A heavy fault throws a breaker's contact arm open, and something has to stop it from falling shut until the mechanism has opened too. That is this part.

Datum: the arm's pivot axis; "down" is toward the case floor.
- Mounting: a flat moulded bed 14 mm down, from 18 to 26 mm along. Two 2.9 mm tapping screws at 21.5 mm along, 9 mm apart.
- Floor: 17 mm down.
- Arm: 7.94 mm wide. Thrown open, its tooth reaches 14.7 mm down, with an upright holding face directly below the pivot. The tooth is ramped and runs up to 2.4 mm toward the bed.
- Holding load on that face: about 375 N, away from the bed.
- Release: two fingers, 5 to 9 mm either side of centre, press down at 4.3 mm beyond the pivot, to 15.7 mm down.
- Side room: 25 mm in all.

The fingers press it at every opening, 5,000 times. Arc gas is present. 180,000 a year.

The catch has to give way to the tooth, hold 375 N and then be pressed off. A flat leaf with a window does all three, because the holding load pulls along the leaf while the release bends it.

I stamp it from spring-hard stainless 301, 0.46 mm thick, 18 × 30.5 mm. It needs no plating against the gas. The top face lies 13.5 mm down, so the tooth enters by 1.2 mm. The window is 10.4 × 5.1 mm, which clears the arm by 1.2 mm a side.

Beside the window two strips of 3.8 mm remain: 375/(2 × 3.8 × 0.46) = 107 MPa. The fingers land just beyond the window, in line with these strips. They push the leaf about 2.2 mm, some 22 mm from the bed, which lowers the window's edge by about 1.6 mm and lets the tooth go. Bending stress at the bed is 3 × 190,000 × 0.46 × 2.2/(2 × 22.3²) = 580 MPa, which hard 301 should bear for 5,000 strokes; to be tested.

CAD program (CadQuery, mm):

```python
"""Arm catch. A leaf: its window holds a thrown arm by the tooth, until the opening crossbar's fingers press it off.

y counts from the case's load end: the arm's pivot is at y = 102, and the bed lies toward +y.
z = 0 is the leaf's underside, 14 mm below the pivot.
"""

import cadquery as cq

SIDES = (-1, 1)
SHAFT = (102, 24)  # the axis of crossbar and arms: its y, and its distance from the case's back
SLOT_HALF = 4.6
LEAF = (96.5, 127)
LEAF_HALF = 9
LEAF_T = 0.46
LEAF_SCREWS = [(s * 4.5, 123.5) for s in SIDES]


def oblong(xs, ys, radius):
    """A leaf-thick plate over the spans xs and ys, its upright edges rounded."""
    return (
        cq.Workplane("XY", origin=(sum(xs) / 2, sum(ys) / 2, 0))
        .rect(xs[1] - xs[0], ys[1] - ys[0])
        .extrude(LEAF_T)
        .edges("|Z")
        .fillet(radius)
    )


def about(middle, half):
    return middle - half, middle + half


LEAF_WINDOW = oblong(about(0, SLOT_HALF + 0.6), (SHAFT[0] - 0.6, SHAFT[0] + 4.5), 0.5)

leaf = (
    oblong(about(0, LEAF_HALF), LEAF, 1)
    .cut(LEAF_WINDOW)
    .cut(cq.Workplane("XY").pushPoints(LEAF_SCREWS).circle(3 / 2).extrude(LEAF_T))
)

result = leaf
```
